- Base plate of a clean-room bench tool: seats a reticle pod, parks its cover. 150 a year.
- Datum: latch axis, x = y = 0; mm.
- Eight guides, 70 × 18, at (±80, ±150.71) and (±155.48, ±80), lengthwise along the seat's edges. Round-ended tongues 43.9 × 9.9 × 3; M4 threads ±12 from centre.
- Pin shanks, 12 long: Ø6.05 at (−70.87, ±91.70); Ø4.55 at (116.59, 0).
- On the axis: Ø35 hub over a Ø35.4 bush, whose flange lies 15 below the seat; M3 screws on radius 24, at 45° to the axes, reach 9.3 in.
- Plungers Ø10.05 × 11.3, from below, at (±45, 0).
- Feet, M5 screws reaching 10 in: (±144.5, 145), (±144.5, 463.5), (−140.47, −144.06), (154.43, −109.45).
- Cover rim: fits 293.5 × 285, centred at (0, 323.5); touch only its outer 25.
- Seat load 50 N; mass under 3.5 kg; no screws on top.

The bush flange and the seat lie 15 mm apart, so the plate is 15 mm thick. At about 2.07 dm³, aluminium would weigh 5.6 kg; acetal weighs 2.9 kg and can be wiped clean. It is routed from plate, with round inside corners.

The outline is 335 × 655 mm, which leaves a 3 mm rounded edge outside the side guides. Guide slots are 44 × 10 mm, giving the tongues 0.1 mm of play. They are 3.3 mm deep, so each guide sits on the face and not on its tongue. Counterbores below sink the guide screws and leave 6.2 mm of plastic under each slot.

Threads and plunger holes are blind from below, so the top stays closed. The well is 35.5 mm, clear of the hub by 0.25 mm all round.

The cover's recess is 10 mm deep with a 5 mm rounded lead-in. A 261 × 255 mm window leaves a ledge of 15 to 16.25 mm, and 22 mm at the corners, inside the 25 mm allowed.

The part in build123d (millimetres):

```python
"""Deck."""

from collections import namedtuple
from math import sqrt
from build123d import *

Thread = namedtuple("Thread", "d pitch tapped drilled")
SEAT_X, SEAT_Y = 292.96, 283.42
PAIR_SPACING, PAIR_CIRCLE, SINGLE_X = 183.39, 231.78, 116.59  # locating pins; to be confirmed on a pod
SWING = 86
DECK_W, DECK_L, DECK_T, DECK_R, DECK_EDGE = 335, 655, 15, 20, 3
DECK_Y = (DECK_L - DECK_W) / 2
REST_Y, REST_W, REST_L, REST_R, REST_DEPTH, REST_EDGE = 323.5, 293.5, 285, 20, 10, 5
WINDOW_W, WINDOW_L, WINDOW_R, WINDOW_EDGE = 261, 255, 20, 2
DECK_THREAD = Thread(5, 0.8, 11.3, 12.6)  # legs
CHAMFER = 0.5
CLEAR = {3: 3.4, 4: 4.5, 5: 5.5}  # screw clearance holes, ISO 273
GUIDE_W = 18
GUIDE_OFFSET = 80
SLOT_L = 44
SLOT_W = 10
SLOT_DEPTH = 3.3
GUIDE_THREAD, GUIDE_SCREW_SPACING = Thread(4, 0.7, 11, 13), 24
GUIDE_CBORE_D, GUIDE_CBORE_DEPTH = 10, 5.5
CONE_PIN_HOLE = 6
BALL_PIN_HOLE = 4.5
HUB_D = 35
HUB_GAP = 0.25
WELL_D = HUB_D + 2 * HUB_GAP
BUSH_THREAD, BUSH_SCREW_RADIUS = Thread(3, 0.5, 10.5, 12), 24
LEVER_W, LEVER_ANGLE = 20, -128  # from +x, locked
DETENT_RADIUS = 45
PLUNGER_HOLE, PLUNGER_HOLE_DEPTH = 10, 12  # H7 for a body of 10 +0.1
LEG_X = 144.5
LEG_ROWS = (145, 463.5)
STOP_D, STOP_RADII = 24, (200, 188)  # the second as far forward as the deck's edge lets it stand


def polar(radius, angle, aside=0):
    """The point at a radius and angle from the key's axis, moved aside anticlockwise."""
    return tuple(Vector(radius, aside).rotate(Axis.Z, angle))[:2]


SIDES = ((0, SEAT_Y), (90, SEAT_X), (180, SEAT_Y), (270, SEAT_X))
GUIDES = [Rot(Z=turn) * Pos(side * GUIDE_OFFSET, (opening + GUIDE_W) / 2) for turn, opening in SIDES for side in (1, -1)]
GUIDE_HOLES = [(-GUIDE_SCREW_SPACING / 2, 0), (GUIDE_SCREW_SPACING / 2, 0)]
GUIDE_SCREWS = [tuple((guide * Pos(hole)).position)[:2] for guide in GUIDES for hole in GUIDE_HOLES]
CONE_PINS = [(-sqrt(PAIR_CIRCLE**2 - PAIR_SPACING**2) / 2, side * PAIR_SPACING / 2) for side in (1, -1)]
BALL_PIN = (SINGLE_X, 0)
LEGS = [(side * LEG_X, y) for y in LEG_ROWS for side in (-1, 1)]
STOPS = [polar(radius, LEVER_ANGLE + turn, side * (LEVER_W + STOP_D) / 2)
         for radius, turn, side in zip(STOP_RADII, (0, SWING), (-1, 1))]
FEET = LEGS + STOPS
BUSH_SCREWS = [polar(BUSH_SCREW_RADIUS, angle) for angle in range(45, 360, 90)]
PLUNGERS = [polar(DETENT_RADIUS, angle) for angle in (0, 180)]
FROM_BELOW = Rot(X=180)


def tapped_hole(thread):
    Hole(thread.d / 2, thread.tapped)
    Hole((thread.d - thread.pitch) / 2, thread.drilled)


def rim(builder, end):
    """The outer edges of the lowest (0) or highest (-1) face."""
    return builder.faces().sort_by(Axis.Z)[end].outer_wire().edges()


with BuildPart() as deck:
    with BuildSketch(), Locations((0, DECK_Y)):
        RectangleRounded(DECK_W, DECK_L, DECK_R)
    extrude(amount=DECK_T)
    fillet(rim(deck, -1), DECK_EDGE)
    # Cover rest: a ledge round an open window
    with BuildSketch(Plane.XY.offset(DECK_T)), Locations((0, REST_Y)):
        RectangleRounded(REST_W, REST_L, REST_R)
    extrude(amount=-REST_DEPTH, mode=Mode.SUBTRACT)
    fillet(deck.edges(Select.LAST).group_by(Axis.Z)[-1], REST_EDGE)
    with BuildSketch(), Locations((0, REST_Y)):
        RectangleRounded(WINDOW_W, WINDOW_L, WINDOW_R)
    extrude(amount=DECK_T, mode=Mode.SUBTRACT)
    fillet(deck.edges(Select.LAST).group_by(Axis.Z)[-1], WINDOW_EDGE)
    # Key well, locating pins and the guides' slots
    Hole(WELL_D / 2)
    chamfer(deck.edges().group_by(Axis.Z)[0], CHAMFER)
    with Locations(*CONE_PINS):
        Hole(CONE_PIN_HOLE / 2)
    with Locations(BALL_PIN):
        Hole(BALL_PIN_HOLE / 2)
    with BuildSketch(Plane.XY.offset(DECK_T)), Locations(*GUIDES):
        SlotOverall(SLOT_L, SLOT_W)
    extrude(amount=-SLOT_DEPTH, mode=Mode.SUBTRACT)
    # Fixings in the underside
    with Locations(*[Pos(at) * FROM_BELOW for at in GUIDE_SCREWS]):
        CounterBoreHole(CLEAR[GUIDE_THREAD.d] / 2, GUIDE_CBORE_D / 2, GUIDE_CBORE_DEPTH)
    with Locations(*FEET):
        tapped_hole(DECK_THREAD)
    with Locations(*BUSH_SCREWS):
        tapped_hole(BUSH_THREAD)
    with Locations(*PLUNGERS):
        Hole(PLUNGER_HOLE / 2, PLUNGER_HOLE_DEPTH)

result = deck.part
```
